- Joins a long upright door handle to a post that holds it off the door. Each handle has two such joints.
- Handle: stainless tube, 22.225 mm in diameter, wall 3 mm.
- Post: stainless bar, 15.875 mm in diameter, square to the tube. Its flat end butts against the tube's surface.
- The door's face is 63 mm from the tube's axis.
- Everything is welded up before it goes on the door, and the post must come out square without a clamp at every joint.
- A hard pull puts 300 N on one joint.
- Hands touch it all day, and it is wiped daily.
- 480 a year.

Welding the post straight to a 3 mm tube would leave it free to tilt and put the whole pull on one small ring of weld. A sleeve over the tube limits the tilt and takes the pull to the tube through two welds set well apart. The post itself still hangs on one ring of weld, now to the sleeve. With a 2 mm throat that ring has π × 15.9 × 2 = 100 mm², so 300 N puts only 3 N/mm² on it.

I turn it from 304 bar, the same metal as its neighbours: 31 mm outside and 22.5 mm inside, so that it slides over the tube with 0.28 mm to spare. That leaves a wall of 4.25 mm.

A 16 mm hole is drilled and reamed through one side only, halfway along. The post enters it and stops on the tube. Its flat end sets it square along the tube, but not across: there the hole's 0.125 mm of play lets it lean by nearly 3°, over 2 mm at the door. The sleeve alone would therefore miss the need for a square post, so I have both posts of a handle welded on one flat bar with two holes 1214 mm apart. Before anything is tacked, the posts are screwed down to it by their M6 end threads. Their flat ends then stand them square to the bar, and they stay on it until the welds are cold. That squares both without a clamp at every joint, and the same bar serves every handle. The opposite side stays whole, where the fingers close round it.

The sleeve is 80 mm long, which sets its end welds well apart on the tube. The outer edges have a 1 mm chamfer for the hand.

The part in build123d (millimetres):

```python
"""Handle sleeve."""

from build123d import *

Y = Vector(0, 1, 0)
Z = Vector(0, 0, 1)
STANDING = (Align.CENTER, Align.CENTER, Align.MIN)
SLEEVE = (31, 80)
STANDOFF_SEAT = 16  # leaves the post 0.125 of play; a flat bar squares both posts for welding


def outline(points):
    return Face(Wire.make_polygon(points))


def stepped(start, outside, inside=(), edge=0.5):
    """Half section of a turned piece. Steps are (diameter, z at which it ends), from z = start; every outer corner has a lead-in chamfer."""
    def chain(steps):
        return [Vector(d / 2, z) for (d, end), begin in zip(steps, [start, *(z for _, z in steps)]) for z in (begin, end)]
    corners, points = chain(outside) + chain(inside or [(0, outside[-1][1])])[::-1], []
    for before, here, after in zip(corners[-1:] + corners, corners, corners[1:] + corners[:1]):
        size = min(edge, 0.4 * (here - before).length, 0.4 * (after - here).length)
        if here.X > 0 and size > 0.1 and (here - before).cross(after - here).Z > 0:
            points += [here + (before - here).normalized() * size, here + (after - here).normalized() * size]
        else:
            points.append(here)
    return Plane.XZ * outline(points)


def bosses(d, length, points, along=Z, mode=Mode.ADD):
    with Locations(*[Plane(point, z_dir=along) for point in points]):
        Cylinder(d / 2, length, align=STANDING, mode=mode)


def bores(d, depth, points, along=Z):
    bosses(d, depth, points, along, Mode.SUBTRACT)


with BuildPart() as sleeve:
    revolve(stepped(-SLEEVE[1] / 2, [(SLEEVE[0], SLEEVE[1] / 2)], [(22.5, SLEEVE[1] / 2)], 1))
    bores(STANDOFF_SEAT, SLEEVE[0], [(0, 0, 0)], Y)

result = sleeve.part
```
